A pool robot's cover is held to its tray by a hand-opened latch on each long side. In mm: x from the latch's middle, y outward from the robot's centre line, z above the floor.
- Tray: recess x ±36.6; back wall from y 133 at z 13 to y 142 at z 69.5. Hinge axis y 139, z 28, in end slots 5.8 wide, out to x ±41.8. The slots open downward and end at z 30.65; a lid closes them once the latch is in.
- Cover lip to snap over: y 139 to 141.7; top z 88 from |x| 24 to 36, and 86.7 between.
- Cover step that lifts the latch: x ±22, edge y 146, top z 73.
- Accessory rail on the outside: x ±27, y 157 to 167.5, z 54 to 66.5; slots x -24 to -11, -7 to 7 and 11 to 24, y 158.3 to 165.
- Opens 25 degrees, then stops on the tray.
- Loads: 75 N from step to hinge; 50 N finger pull at the top when open.
- Chlorinated water, sun. 60,000 a year.

The latch has to snap, pivot and carry weight, so I mould it in acetal, which springs and runs wet with little wear. It must be a UV-stabilised copolymer: sun embrittles plain acetal, and chlorine attacks the homopolymer sooner. Slides form the rail's slots and the notches in the hook.

The hook drops 0.8 mm behind the lip, and only its two ends ride over it. Lifting doesn't rely on that snap: a shelf nearly 28 mm wide, on two braces, lies 0.5 mm above the cover's step and overlaps it by 3.6 mm. Two 5 mm pegs pass the 75 N to the tray. Each takes 37.5 N about 3.3 mm from its root, roughly 10 MPa.

The finger pull is worse. It acts 64 mm above the hinge, and the heel that stops the latch is 12.5 mm below, so the stop sees five times the pull. The pegs then share about 300 N, some 41 MPa at the root, which acetal stands. A heel nearer the hinge would raise that. End cheeks 2.4 mm thick tie heel, pegs and skin together.

The part in build123d (millimetres):

```python
"""Side latch."""

from math import cos, radians, sin, tan
from build123d import *

DRAFT = 1  # degrees, on moulded walls
FINE = 0.6  # degrees, on ribs and in bores
SIDES = (-1, 1)
SEAM_Z = 69.5
FLOOR_Z = 13
WAIST_Z = 45
RAIL_SLOTS = [(-24, -11), (-7, 7), (11, 24)]
LATCH_HALF = 36
LATCH_PIVOT, LATCH_PEG_D, LATCH_OPEN = (139, 28), 5, 25  # (y, z)
LATCH_FOOT_Z, LATCH_HEEL_Z = 14.2, 15.5  # the heel, well below the pivot, stops the open latch on the tray
LATCH_BACK = ((133, FLOOR_Z), (142, SEAM_Z))  # the wall behind the latch
LATCH_RAIL_Y, LATCH_RAIL_Z = (157, 167.5), (54, 66.5)
CATCH_Y = (139, 142)
CATCH_Z = 88
STEP, STEP_GAP = (22, 146, 73), 0.5  # half width, edge and top of the cover's step, by which the latch carries the tray
CATCH_X, BARB = 24, 0.8  # where the cover's lip rises, and how far the hook lies behind it


def level(z, x=0, y=0):
    """The plane of a plan view at height z: sketches in (x, y), depth along +z."""
    return Plane((x, y, z), (1, 0, 0), (0, 0, 1))


def side(y, x=0, z=0):
    """The plane of a side view: sketches in (x, z), depth along -y."""
    return Plane((x, y, z), (1, 0, 0), (0, -1, 0))


def across(x, y=0, z=0):
    """The plane of an end view: sketches in (y, z), depth along +x."""
    return Plane((x, y, z), (0, 1, 0), (1, 0, 0))


def rect(x0, x1, y0, y1):
    return [(x0, y0), (x1, y0), (x1, y1), (x0, y1)]


def sketch(points, r=0):
    """A face from its corners (u, v) or (u, v, radius); r rounds those that name no radius."""
    if sum(a[0] * b[1] - b[0] * a[1] for a, b in zip(points, [*points[1:], points[0]])) < 0:
        points = points[::-1]
    corners = []
    for i, p in enumerate(points):
        here, radius = Vector(p[:2]), p[2] if len(p) > 2 else r
        back, on = ((Vector(points[(i + k) % len(points)][:2]) - here).normalized() for k in (-1, 1))
        half = radians(back.get_angle(on)) / 2
        if radius:
            corners.append([here + back * radius / tan(half), here + (back + on).normalized() * (radius / sin(half) - radius), here + on * radius / tan(half)])
        else:
            corners.append([here])
    edges = []
    for a, b in zip(corners, [*corners[1:], corners[0]]):
        if len(a) == 3:
            edges.append(Edge.make_three_point_arc(*a))
        if (b[0] - a[-1]).length > 1e-6:
            edges.append(Edge.make_line(a[-1], b[0]))
    return Face(Wire(edges))


def prism(plane, points, depth, r=0, taper=DRAFT):
    """A sketch extruded from the plane, narrowing by the draft."""
    if depth < 0:
        plane, points = Plane(plane.origin, plane.x_dir, -plane.z_dir), [(p[0], -p[1], *p[2:]) for p in points]
    face, way = sketch(points, r), Vector(0, 0, abs(depth))
    return plane * (Solid.extrude_taper(face, way, taper) if taper else Solid.extrude(face, way))


def cone(plane, d, depth, taper=FINE):
    """A circle extruded from the plane, narrowing by the draft."""
    plane = Plane(plane.origin, plane.x_dir, plane.z_dir * (1 if depth > 0 else -1))
    if not taper:
        return Solid.make_cylinder(d / 2, abs(depth), plane)
    return Solid.make_cone(d / 2, d / 2 - abs(depth) * tan(radians(taper)), abs(depth), plane)


def join(shapes):
    add(shapes, clean=False)


def take(shapes):
    add(shapes, clean=False, mode=Mode.SUBTRACT)


def keep(shape):
    add(shape, clean=False, mode=Mode.INTERSECT)


def pad(*args, **kwargs):
    join(prism(*args, **kwargs))


def pocket(*args, **kwargs):
    take(prism(*args, **kwargs))


def peg(*args, **kwargs):
    join(cone(*args, **kwargs))


(py, pz), turn = LATCH_PIVOT, radians(LATCH_OPEN)
(y0, z0), (y1, z1) = LATCH_BACK
lean, drop = (y1 - y0) / (z1 - z0), pz - LATCH_HEEL_Z
heel = py + (y0 + lean * (pz - drop * cos(turn) - z0) - py + drop * sin(turn)) / (cos(turn) + lean * sin(turn))  # meets the tray when open
outside = [(141.8, LATCH_FOOT_Z), (146.2, 20.5, 8), (156.6, WAIST_Z), (157, 73, 8), (144.8, 91.5, 2), (136.3, 91.8), (135.8, 93), (134.5, 93)]
hook = [(134.5, CATCH_Z + 0.5), (136.2, CATCH_Z - BARB + 0.05), (145.15, CATCH_Z - BARB - 0.15)]
notch = [(CATCH_Y[0] - 1.75, CATCH_Z - 1.3), (CATCH_Y[0] - 0.05, CATCH_Z + 0.2), (CATCH_Y[1] + 0.6, CATCH_Z + 0.2), (CATCH_Y[1] + 0.9, CATCH_Z - 1.3)]
inside = [(154.95, 72.3, 5), (153.8, WAIST_Z + 0.5), (143.7, 21.8, 5), (139.3, LATCH_FOOT_Z + 1.2), (139.3, LATCH_FOOT_Z)]
cheek = [(heel, LATCH_HEEL_Z), (141, LATCH_FOOT_Z + 0.3), (145.2, 21), (155.5, WAIST_Z), (155.5, 68), (147, 66), (py - LATCH_PEG_D / 2 - 0.5, pz)]
ear = [(134.8, 90), (134.8, 94.8, 0.6), (141, 94.5, 4), (144, 91.2), (144, 90)]
edge, under = STEP[1], STEP[2] + STEP_GAP
shelf = [(edge - 3.6, under + 0.9), (edge - 2.8, under + 0.05), (155.5, under - 0.1), (152.8, under + 3.5), (edge - 3.6, under + 3.2, 1)]
brace = [(edge + 0.7, under + 1), (edge + 0.7, under - 2), (156, 56), (156, under - 0.5), (154, under + 1)]
with BuildPart() as part:
    pad(across(-LATCH_HALF), outside + hook + inside, 2 * LATCH_HALF, taper=0)
    join(prism(across(-LATCH_HALF), cheek, 2 * LATCH_HALF, taper=0) - prism(side(130), rect(2.4 - LATCH_HALF, LATCH_HALF - 2.4, 0, 100), -30, taper=FINE))
    keep(prism(side(160), rect(-LATCH_HALF, LATCH_HALF, 0, 100), 30, taper=FINE))
    for sign in SIDES:
        pocket(across(sign * LATCH_HALF), notch, sign * (CATCH_X - 0.8 - LATCH_HALF), taper=FINE)  # takes the cover's lip
        pad(across(sign * (LATCH_HALF - 0.35)), ear, -sign * 2.4, taper=0)
        peg(across(sign * (LATCH_HALF - 1.5), py, pz), LATCH_PEG_D, sign * 6.7, 0)
        take(prism(across(sign * 16 - 3), [(140.8, 12.5), (149.8, 30), (153, 30), (146, 12.5)], 6, taper=0) & prism(side(153, sign * 16), rect(-1.3, 1.3, 0, 40), 14, taper=2))
    pad(side(155.5), rect(-32, 32, 46, 69.5), -2.5, r=4, taper=8)
    pad(side(LATCH_RAIL_Y[0]), rect(-27, 27, *LATCH_RAIL_Z), LATCH_RAIL_Y[0] - LATCH_RAIL_Y[1], r=1.5)
    pocket(side(153), rect(-29.5, 29.5, 48.3, 67), -2.5, r=2)
    join(prism(across(-15), shelf, 30, taper=0) & prism(side(157), rect(-14, 14, 0, 100), 30))
    for x in (-9, 9):
        join(prism(across(x - 2), brace, 4, taper=0) & prism(side(157, x), rect(-1.1, 1.1, 0, 100), 30))
    for x0, x1 in RAIL_SLOTS:
        pocket(level(LATCH_RAIL_Z[1] + 0.5), rect(x0, x1, LATCH_RAIL_Y[0] + 1.3, LATCH_RAIL_Y[1] - 2.5), -14, r=0.6, taper=FINE)

result = part.part
```
